The two wheels of a steered axle must turn together. A rod with a ball joint at each end links their steering arms, and this is the bare rod between the joints.

- Ball centres: 306 mm apart with the wheels straight.
- Rod ends: M6 female, threaded 14 mm deep from a face 30 mm from the ball's centre.
- A 3.2 mm lock nut sits against each rod end.
- Load: 550 N, push or pull, when the steering motor stalls against a blocked wheel.
- The length must be adjustable at assembly to set the wheels parallel.
- It runs in the open, 150 mm above damp soil.
- Quantity: two a year.

Pushing is the hard case, because a long thin rod buckles before it yields. A 6 mm steel rod, 306 mm between pins, buckles at π² × 193,000 × 63.6 / 306² = about 1,290 N, more than twice the load. In aluminium the same rod would go at about 460 N, below what the motor can push. So it is stainless steel, which also needs no coating that threading would cut through.

Bright 6 mm bar already has the diameter for an M6 thread, so the lathe only cuts it to 270 mm, chamfers it and threads both ends. That length puts 12 mm of thread into each rod end. The thread is 19 mm long, which leaves room for the lock nut and for the 2 mm that the rod can still screw in. Half a turn of one rod end changes the length by 0.5 mm.

The part in CadQuery (millimetres):

```python
"""Tie rod."""

import cadquery as cq

KINGPIN_Y = 171
TIE_PIN = (-45, -18)
ROD_END_THREAD = 18
TIE_LENGTH = 2 * (KINGPIN_Y + TIE_PIN[1])

centres = TIE_LENGTH

rod = (
    cq.Workplane("XY")
    .circle(3)
    .extrude(round(centres) - 2 * ROD_END_THREAD)
    .edges("%CIRCLE")
    .chamfer(0.5)
)

result = rod
```
